- Two identical halves, joined back to back, tie a gate ram's rod to a steel gate leaf. This is one half.
- The leaf's face is the datum. The half is welded to it on site.
- A vertical 8 mm pin passes through both halves, with its axis 64 mm off the leaf. The 16 mm rod turns between them.
- The pin's clips leave 25.4 mm for both halves together, measured along the pin. The ram's cover has a slot 28 mm high there.
- Load on the pair: up to 5,650 N along the leaf one way and 4,750 N the other.
- Outdoors.
- 40,000 a year.

Each half takes 2,825 N at a lever of up to 64 mm. The load acts in the plane of the ear, so thin steel bears the bending if it is wide.

From 4 mm S355 I make it 56 mm wide at the foot and 40 mm at the neck. Where the foot's bend ends, 9 mm off the leaf, the stress is 2,825 x 55 / (4 x 56² / 6) = 74 MPa; where the neck begins it is 69 MPa.

The 26 mm foot is bent square, for a long weld. Above the neck a 45° joggle moves the ear outward, so that two halves leave 16.6 mm for the rod and measure 24.6 mm outside. That passes both the clips and the slot. The ear is 22 mm wide round an 8.2 mm hole. A shallow dimple sits in the middle of the web.

The joggle sets the middle of the ear 8.3 mm out from the middle of the web, so the load also twists each half, and the joggle's slope the most. The middle of the slope lies 19 mm nearer the leaf than the pin and 4.2 mm in from the ear, so the load passes the slope's line at (19 - 4.2) x sin 45° = 10.5 mm and twists it by 2,825 x 10.5 = 29,700 N mm. The slope is 40 mm wide, which makes a shear of 29,700 / (0.312 x 40 x 4²) = 149 MPa, and the load itself adds up to 1.5 x 2,825 / (40 x 4) = 26 MPa. The sum, 175 MPa, governs rather than the bending. S355 yields in shear at about 355 / √3 = 205 MPa, so 4 mm holds, with 15% to spare.

At 40,000 a year a progressive die pierces, notches, bends and cuts it. Making both halves alike needs only one die.

CAD program (FreeCAD, mm):

```python
"""Front bracket half. Foot, web, joggle and ear. Two stand back to back on Y = 0.
Z is 0 on the leaf's face and points away from it. Y is vertical on the gate, along the pin."""

import math
import FreeCAD as App
import Part
from FreeCAD import Vector

PIN_D = 8
BRACKET_EYE = 64
BRACKET_T, BRACKET_R, BRACKET_W, BRACKET_FOOT, BRACKET_CORNER = 4, 5, 56, 26, 4
BRACKET_NECK, BRACKET_NECK_W, BRACKET_JOG, BRACKET_GAP, BRACKET_EAR_W = 38, 40, 45, 16.6, 22
DIMPLE_AT, DIMPLE_D, DIMPLE_H = 23, 8, 0.6
NY = Vector(0, -1, 0)
BRACKET_MID_R = BRACKET_R + BRACKET_T / 2
JOG = math.radians(BRACKET_JOG)
JOG_FLAT = (BRACKET_GAP / 2 - 2 * BRACKET_MID_R * (1 - math.cos(JOG))) / math.sin(JOG)
BRACKET_EAR_AT = BRACKET_NECK + 2 * BRACKET_MID_R * math.sin(JOG) + JOG_FLAT * math.cos(JOG)
BRACKET_HEEL = BRACKET_R + BRACKET_T


def bend(y, z, r, start, end):
    """Start, middle and end of an arc about (y, z), angles in degrees from +Y."""
    angles = [math.radians(a) for a in (start, (start + end) / 2, end)]
    return [Vector(-BRACKET_W / 2, y + r * math.cos(a), z + r * math.sin(a)) for a in angles]


def point(y, z):
    return [Vector(-BRACKET_W / 2, y, z)]


ear, top = -(BRACKET_GAP + BRACKET_T) / 2, BRACKET_EYE + BRACKET_EAR_W / 2
heel_c = (-BRACKET_HEEL, BRACKET_HEEL)
neck_c = (-BRACKET_HEEL, BRACKET_NECK)
ear_c = (ear + BRACKET_MID_R, BRACKET_EAR_AT)

# Bent strip, seen from the side
outline = [
    point(-BRACKET_FOOT, 0),
    bend(*heel_c, BRACKET_HEEL, -90, 0),
    bend(*neck_c, BRACKET_HEEL, 0, BRACKET_JOG),
    bend(*ear_c, BRACKET_R, 180 + BRACKET_JOG, 180),
    point(ear + BRACKET_T / 2, top),
    point(ear - BRACKET_T / 2, top),
    bend(*ear_c, BRACKET_HEEL, 180, 180 + BRACKET_JOG),
    bend(*neck_c, BRACKET_R, BRACKET_JOG, 0),
    bend(*heel_c, BRACKET_R, 0, -90),
    point(-BRACKET_FOOT, BRACKET_T),
]
edges = []
for piece, following in zip(outline, outline[1:] + outline[:1]):
    if len(piece) == 3:
        edges.append(Part.Arc(*piece).toShape())
    edges.append(Part.makeLine(piece[-1], following[0]))
strip = Part.Face(Part.Wire(edges)).extrude(Vector(BRACKET_W, 0, 0))

# Front outline with the round ear and the pin hole
half = [(BRACKET_W / 2, 0), (BRACKET_W / 2, BRACKET_HEEL), (BRACKET_NECK_W / 2, BRACKET_NECK), (BRACKET_NECK_W / 2, BRACKET_EAR_AT), (BRACKET_EAR_W / 2, BRACKET_EYE)]
points = [Vector(x, 0, z) for x, z in half[::-1]] + [Vector(-x, 0, z) for x, z in half]
ear_arc = Part.Arc(points[-1], Vector(0, 0, top), points[0]).toShape()
front = Part.Face(Part.Wire(Part.makePolygon(points).Edges + [ear_arc])).extrude(NY * BRACKET_FOOT)
hole = Part.makeCylinder((PIN_D + 0.2) / 2, BRACKET_FOOT + 2, Vector(0, 1, BRACKET_EYE), NY)
body = strip.common(front).cut(hole).removeSplitter()

# Upright edges at the tip of the foot
corners = [e for e in body.Edges if abs(e.CenterOfMass.y + BRACKET_FOOT) < 0.01 and abs(e.CenterOfMass.x) > 1]
body = body.makeFillet(BRACKET_CORNER, corners)

bump, dent = [Part.makeCone(DIMPLE_D / 2 + DIMPLE_H, DIMPLE_D / 2, DIMPLE_H, Vector(0, -y, DIMPLE_AT), NY) for y in (BRACKET_T, 0)]
result = body.fuse(bump).cut(dent).removeSplitter()
Part.show(result)
```
